- Under a desk turntable a plastic spindle ends inside a 6802 bearing (15 x 24 x 5). This part holds the bearing's inner ring on the spindle.
- Datum: the bearing's underside, 8 mm above the desk.
- The inner ring is 17.9 mm outside. The spindle, 14.9 mm, ends 0.6 mm above the datum and has a pilot hole for a countersunk 3 x 16 screw.
- The outer ring stands still in a 24.2 mm bore that runs on down past the datum. The part turns with the spindle at 2.5 rpm and must touch neither.
- Dust from the desk should be kept from the bearing.
- Load: the screw's clamping, and about 1.2 N when someone lifts the turntable by its disc.
- Needed: 200 a year.

The cap must press on a narrow inner ring and yet cover the whole bearing, so it has two diameters.

A land of 17.9 mm, 0.4 mm high, meets the inner ring only. Below it a 23.2 mm flange passes under the outer ring with that 0.4 mm of air, and leaves 0.5 mm a side in the bore. That narrow gap is the dust guard; a rubbing seal would load the small drive.

Because the spindle ends 0.6 mm short, the screw pulls the land onto the ring, and the cap never bottoms on the spindle. The head is sunk flush in the 3.6 mm thickness, which leaves 4.4 mm to the desk.

It is printed solid in PETG, flange down, so nothing needs support and the clamping face is the last flat layer.

CAD program (FreeCAD, mm):

```python
"""Spindle cap."""

import FreeCAD as App
import Part
from FreeCAD import Vector

LEAD_IN = 0.4
PUSH = 0.1
BIG_CLEAR = 3.4
SPINDLE_SCREW_D = 3
BEARING_D = 24
INNER_RING_D = 17.9
LOW_SEAT_D = BEARING_D + 2 * PUSH
BEARING_FLOAT = 0.4  # the land's height, and so the air between flange and outer ring
SPINDLE_CAP_T = 3.6

bottom = Vector(0, 0, -SPINDLE_CAP_T)

cap = Part.makeCylinder(INNER_RING_D / 2, SPINDLE_CAP_T, bottom)
# its flange runs clear of the outer ring, and closes the bore against dust
flange = Part.makeCylinder(LOW_SEAT_D / 2 - 0.5, SPINDLE_CAP_T - BEARING_FLOAT, bottom)
cap = cap.fuse(flange).removeSplitter()
cap = cap.makeChamfer(LEAD_IN, [e for e in cap.Edges if abs(e.CenterOfMass.z + SPINDLE_CAP_T) < 1e-4])

# 90 degree countersink, open at the bottom
cap = cap.cut(Part.makeCylinder(BIG_CLEAR / 2, SPINDLE_CAP_T, bottom))
cap = cap.cut(Part.makeCone(SPINDLE_SCREW_D, 0, SPINDLE_SCREW_D, bottom))

result = cap
Part.show(result)
```
